- This link curls the fingertip of a gripper's middle finger: it joins a rocker at the rear to a curling link at the front.
- Datum: front pivot, on the side facing the index finger. x to the wrist, y to the back, z toward the index finger.
- Front: the curling link's eye fills z = 0 to -3 and has a flanged bush of 5 mm bore.
- Rear, at (65.5, 8.5): the rocker fills z = -3.5 to -9.5. Its 5 mm journal points to +z and suits a 3 mm eye with a 6 mm bush seat.
- Load: 800 N along the line between the pivots.
- With the finger closed, that line crosses the finger's base link, whose bar fills z = -3.5 to -9.5. An eye of 5 mm radius, at z = -10 to -13, then stands 7 to 13 mm along the line from the rear pivot and 3 to 6 mm to the back of it. A 4.5 mm peg on the base link, at z = 0 to -3.5, stands 13 to 19 mm along the line and 0 to 3 mm to the back.
- Free depth: z = +2.5 to -14.8.
- Dry indoor use; 40 a year.

A straight bar would run into the base link as the finger closes, so this one has a knee toward the back. The knee puts the 800 N well off the metal and bends it, which calls for depth and for 7075-T6. It is milled, since both ends change layer.

At the knee the bar is 10 mm thick and about 7.5 mm deep. A 3 mm web on the inner side widens it to 14 mm. I estimate 220 MPa there, still to be tested.

The front end steps outward over the curling link's eye and carries its own 5 mm journal, tapped M3 right through. A recess in the outer face takes a short screw that closes the thread. The rear end thins to a 3 mm eye that passes under the rocker. Both steps have 3 mm fillets, because the full load turns the corner there. A 5 mm wide pocket along the front leg saves weight.

The model, in build123d:

```python
"""Middle back link, built as the index finger's and mirrored.

x and y start at the finger's base joint, z midway between the two fingers; the brief's datum lies at (-37.5, 15, -23.5).
"""

import math
from functools import cache
from build123d import *

def polar(r, angle):
    return Vector(r * math.cos(math.radians(angle)), r * math.sin(math.radians(angle)))


def heading(v):
    return math.degrees(math.atan2(v.Y, v.X))


FINGER_Z = 30  # each finger's centre from the middle plane
JOURNAL = 5
MAIN_JOURNAL = 8
LINK_T = 3
SEAT_D = 6
RUN = 0.03
HEAD_PLAY = 0.1
GAP = 0.5  # between links
EYE_R = 5
LEAD = 0.3  # lead-in of bores, journals and threads
M3 = 3
M4 = 4
RETAINER = {JOURNAL: M3, MAIN_JOURNAL: M4}
J5 = Vector(-37.5, 15)
J10 = Vector(28, 23.5)
KNEE = Vector(10.5, 32)
CORE = (FINGER_Z - 3, FINGER_Z + 3)  # layer of the base link and the rocker
INNER = (CORE[0] - GAP - LINK_T, CORE[0] - GAP)  # layer of the curling link and of this link's rear eye
OUTER = (CORE[1] + GAP, CORE[1] + GAP + LINK_T)  # layer of the eye that rides on the base link
BACK_STEPS, BACK_FILLET = [(J10, 17, INNER[1], 1), (J5, 12.5, CORE[0], -1)], 3  # where the link steps aside for the rocker and the curling link: radius, floor and side


def belt(*nodes):
    """The outline that runs anticlockwise round circles (centre, radius); a negative radius is a hollow."""
    nodes = [(Vector(c), r) for c, r in nodes]
    runs = []
    for (a, ra), (b, rb) in zip(nodes, nodes[1:] + nodes[:1]):
        angle = heading(b - a) - math.degrees(math.asin((rb - ra) / (b - a).length))
        runs.append((a + polar(ra, angle - 90), b + polar(rb, angle - 90), angle))
    edges = []
    for (start, end, angle), following in zip(runs, runs[1:] + runs[:1]):
        edges.append(Edge.make_line(start, end))
        if (following[0] - end).length > 1e-6:
            edges.append(Edge.make_tangent_arc(end, polar(1, angle), following[0]))
    return Face(Wire(edges))


def polygon(*corners):
    """An outline through corners (x, y), or (x, y, radius) where they are rounded."""
    points, nodes = [Vector(c[0], c[1]) for c in corners], []
    if sum(a.cross(b).Z for a, b in zip(points, points[1:] + points[:1])) < 0:
        return polygon(*corners[::-1])
    for k, corner in enumerate(corners):
        before, after = (points[k - 1] - points[k]).normalized(), (points[(k + 1) % len(points)] - points[k]).normalized()
        r = corner[2] if len(corner) > 2 else 0
        centre = points[k] + (before + after).normalized() * r / math.sin(math.acos(before.dot(after)) / 2) if r else points[k]
        nodes.append((centre, math.copysign(r, after.cross(before).Z)))
    return belt(*nodes)


def bar(a, b, width):
    return belt((a, width / 2), (b, width / 2))


def boss(outline, z0, z1, on=Plane.XY, mode=Mode.ADD):
    extrude(on.offset(z0) * outline, amount=z1 - z0, dir=on.z_dir, mode=mode)


def cut(outline, z0, z1, on=Plane.XY):
    boss(outline, z0, z1, on, Mode.SUBTRACT)


def holes(places, d, z0, z1, on=Plane.XY):
    add([on * Solid.make_cylinder(d / 2, abs(z1 - z0), Plane(Vector(p) + Vector(0, 0, min(z0, z1)))) for p in places], mode=Mode.SUBTRACT)


def pillars(places, d, z0, z1, on=Plane.XY):
    add([on * Solid.make_cylinder(d / 2, abs(z1 - z0), Plane(Vector(p) + Vector(0, 0, min(z0, z1)))) for p in places])


def sinks(places, d, z, way, on=Plane.XY, to=0.0):
    """90 degree countersinks, d across at the face z, that run along way to the diameter to."""
    add([on * Solid.make_cone(d / 2, to / 2, (d - to) / 2, Plane(Vector(p) + Vector(0, 0, z), z_dir=(0, 0, way))) for p in places], mode=Mode.SUBTRACT)


def seats(places, z0, z1, d=SEAT_D):
    """Reamed seats for bushes and spigots, with a lead-in at z1."""
    holes(places, d, z0, z1)
    sinks(places, d + 2 * LEAD, z1, math.copysign(1, z0 - z1), to=d)


def spigots(places, d, root, tip):
    """Round pins for holes of diameter d, with a lead-in at their tips."""
    r, way = (d - RUN) / 2, math.copysign(1, tip - root)
    pillars(places, 2 * r, root, tip - way * LEAD)
    add([Solid.make_cone(r, r - LEAD, LEAD, Plane(Vector(p) + Vector(0, 0, tip - way * LEAD), z_dir=(0, 0, way))) for p in places])


def journal_length(width):
    return GAP + width + HEAD_PLAY


def journals(places, face, way, back=None, d=JOURNAL, width=LINK_T):
    """Journals on the face for eyes of that width, tapped as far as back for a retaining screw."""
    tip = face + way * journal_length(width)
    spigots(places, d, face, tip)
    if back is not None:
        holes(places, RETAINER[d], back, tip)


def turned(*profile):
    """The section (radius, z) of a piece that is revolved about z."""
    return Plane.XZ * polygon(*profile)


BACK_POCKET = (Vector(-29, 19.8), Vector(2, 37))
CAP_RECESS = (6.2, 1.4)  # in the back link's outer face, for the screw that closes its journal's thread


def back_link_outline(side):
    """Of its bar, on the outer side, or of the wider web on its inner side."""
    return belt((J5, 4), (KNEE + Vector(0, -1), -6) if side > 0 else (KNEE + Vector(0, -13.5), -12), (J10, EYE_R), (KNEE + Vector(1, 0), 12.5))


@cache
def make_index_back_link():
    """The index finger's link: a deep bar with a knee, whose wide rear leg passes under the rocker; 800 N bend the knee with 220 MPa."""
    with BuildPart() as part:
        boss(back_link_outline(1), INNER[1], OUTER[1])
        boss(back_link_outline(-1), *INNER)
        for at, radius, floor, side in BACK_STEPS:
            revolve(Pos(at.X, at.Y, floor) * turned((0, 0), (radius, 0, BACK_FILLET), (radius, side * 12), (0, side * 12)), Axis(at, (0, 0, 1)), mode=Mode.SUBTRACT)
        cut(bar(*BACK_POCKET, 5), CORE[0] + 1.2, OUTER[1])
        cut(bar(BACK_POCKET[0] + (BACK_POCKET[1] - BACK_POCKET[0]) / 5, BACK_POCKET[1], 5), INNER[0] + 1.5, OUTER[1])
        journals([J5], CORE[0], -1, OUTER[1])
        holes([J5], CAP_RECESS[0], OUTER[1] - CAP_RECESS[1], OUTER[1])
        seats([J10], *INNER)
    return part.part


piece = make_index_back_link()

with BuildPart() as part:
    add(piece)
    mirror(about=Plane.XY, mode=Mode.REPLACE)

result = part.part
```
